A small actuator tilts the meal tray and front side rails of a care bed. This part links its rod to the post that carries them.

- Datum: centre of the post's lower end. The post is a steel tube, 40 mm along the bed and 25 mm across, wall 2 mm, open at the end.
- Pin axis: across the bed, 27 mm below the datum and 10 mm toward the foot end. The actuator's mid-plane lies 5.5 mm outboard of the post's centre.
- Rod end: 20 mm diameter, with a slot 6.7 mm wide that runs 14 mm past the pin's centre; pin 6 mm.
- Thrust: 1,500 N upward, leaning 10 to 23° toward the foot end; at the 10° end, up to 1,600 N at rest.
- Needed: 20 a year.

The slot sets the thickness: 6 mm plate leaves 0.35 mm on each side. I cut the tab from S235, which welds to the post, and drill the eye to 6.2 mm for the pin. A 9 mm radius round it stays 5 mm clear of the slot's floor.

From the eye the outline widens to 40 mm, the full length of the post's end. It has to: the tube is open, so the tab can only land on the two end walls, 2 by 6 mm each. The thrust is mostly a push, but its lean and the 10 mm offset load the front wall more. At the worst angle that wall takes about 1,470 N, or 122 MPa before the welds are counted. The rear wall sees next to nothing.

Pin pressure is low, 1,600 / (6 × 6) = 44 MPa, so the eye needs no bush for this slow, small movement.

CAD program (CadQuery, mm):

```python
"""Tilt tab.

x points inboard from the tab's mid-plane, y toward the head end, z up. The centre of the post's lower end is at (5.5, -140, 612).
"""

import math
import cadquery as cq

TUBE = 40
PLATE_T = 6
TILT_TIP = (-150, 585)
TIP_R = 9
POST_Y = -140
POST_Z = 612


def tangent_point(corner, side):
    """Where the line from a corner touches the tip's round: side = 1 is anticlockwise of the corner, -1 clockwise."""
    dy, dz = corner[0] - TILT_TIP[0], corner[1] - TILT_TIP[1]
    angle = math.atan2(dz, dy) + side * math.acos(TIP_R / math.hypot(dy, dz))
    return (TILT_TIP[0] + TIP_R * math.cos(angle), TILT_TIP[1] + TIP_R * math.sin(angle))


def make_tilt_tab():
    head = (POST_Y + TUBE / 2, POST_Z)
    foot = (POST_Y - TUBE / 2, POST_Z)
    start = tangent_point(head, -1)
    return (
        cq.Workplane("YZ")
        .moveTo(*start)
        .lineTo(*head)
        .lineTo(*foot)
        .lineTo(*tangent_point(foot, 1))
        .threePointArc((TILT_TIP[0], TILT_TIP[1] - TIP_R), start)
        .close()
        .moveTo(*TILT_TIP)
        .circle(6.2 / 2)
        .extrude(PLATE_T / 2, both=True)
    )


result = make_tilt_tab()
```
